- Holds a soft switching edge across the front of an indoor robot. It must come off by hand, as the battery slides out behind it.
- Datum: x aft from the box's centre, z up from the floor plate's top.
- Floor plate: front edge at x −150, M5 threads at (−130, ±80) for thumb screws.
- Switching edge: 320 long, 22 high, stuck on with its middle at z 21. Its 8 mm socket points aft at y 113.
- Side plates: noses at x −204.7, y ±160 to ±166, up to z 33; they can take a push.
- Guides on the floor plate leave y ±101 free, and the battery tray begins at x −100.
- Load: 300 N aft, anywhere along the edge.
- Scuffs and knocks. 50 a year.

A push in the middle and a push at an end need different support. One bend in 3 mm 5052 sheet gives both: a flat leaf on the floor plate, and an upright face as wide as the side plates.

The leaf is 196 mm wide, to pass between the guides, and ends 8 mm short of the battery tray. Two 5.5 mm holes take the thumb screws. It also has a 64 × 128 mm window.

The face is 332 mm wide. Beyond the leaf its ends stand free, 24 mm high, with 0.3 mm behind them to the side plates' noses. A push closes that gap, and the noses then carry the end. The weakest place is the 9 mm hole for the socket, 15 mm outside the leaf on a span of 65 mm. There, 300 × 15 × 50 / 65 / (15 × 3² / 6) = 154 MPa, under the sheet's yield of about 190.

Laser and one fold make it. A black powder coat takes the scuffs.

The part in build123d (millimetres):

```python
"""Bumper carrier. A leaf on the floor plate, bent up in front to a face as wide as the side plates."""

from build123d import *

X = Vector(1, 0, 0)
Z = Vector(0, 0, 1)
LEFT, RIGHT = SIDES = (-1, 1)
ON_BASE = (Align.CENTER, Align.CENTER, Align.MIN)
CLEAR = {3: 3.4, 4: 4.5, 5: 5.5, 6: 6.6, 8: 9}
THIN, PLATE, THICK = 2, 3, 5
BEND_R = {THIN: 2, PLATE: 3, THICK: 7.5}
FRAME_W = 320
FLOOR_Z = 45
FRAME_Z = FLOOR_Z + PLATE
BUMPER_X = -205
BUMPER_BACK = -108
BUMPER_H = 33
BUMPER_LEAF = 196
BUMPER_SCREWS = [(-130, s * 80) for s in SIDES]
BUMPER_WINDOW_X, BUMPER_WINDOW_L, BUMPER_WINDOW_W = -155, 64, 128
EDGE_Z = 69
EDGE_SOCKET_Y, EDGE_SOCKET_D = 113, 8
SIDE_T = 6
SIDE_R = 7
SIDE_FACE = FRAME_W / 2 + SIDE_T
BUMPER_PATH = [(BUMPER_X - PLATE / 2, BUMPER_H), (BUMPER_X - PLATE / 2, PLATE / 2), (BUMPER_BACK, PLATE / 2)]
BUMPER_WING_Z = 3 * PLATE  # its ends begin above the bend


def bore(start, way, d, depth):
    """Takes a round hole out of the piece being built."""
    with Locations(Plane(start, z_dir=way)):
        Cylinder(d / 2, depth, align=ON_BASE, mode=Mode.SUBTRACT)


def fold_section(path, thickness):
    """The edge of a bent sheet, in x and z, along its middle line."""
    with BuildSketch(Plane.XZ) as section:
        with BuildLine():
            FilletPolyline(*path, radius=BEND_R[thickness] + thickness / 2)
        trace(line_width=thickness)
    return section.sketch


def bumper_cutouts():
    """In its flat leaf."""
    with BuildSketch() as cutouts:
        with Locations((BUMPER_WINDOW_X, 0)):
            RectangleRounded(BUMPER_WINDOW_L, BUMPER_WINDOW_W, SIDE_R)
        with Locations(*BUMPER_SCREWS):
            Circle(CLEAR[5] / 2)
    return cutouts.sketch


with BuildPart() as carrier:
    extrude(fold_section(BUMPER_PATH, PLATE), amount=BUMPER_LEAF / 2, both=True)
    with BuildSketch(Plane.YZ.offset(BUMPER_X)):
        with Locations((0, BUMPER_WING_Z)):
            RectangleRounded(2 * SIDE_FACE, BUMPER_H - BUMPER_WING_Z, PLATE, align=(Align.CENTER, Align.MIN))
    extrude(amount=-PLATE)
    extrude(bumper_cutouts(), amount=PLATE, dir=Z, mode=Mode.SUBTRACT)
    bore((BUMPER_X, EDGE_SOCKET_Y, EDGE_Z - FRAME_Z), -X, EDGE_SOCKET_D + 1, PLATE)

result = carrier.part
```
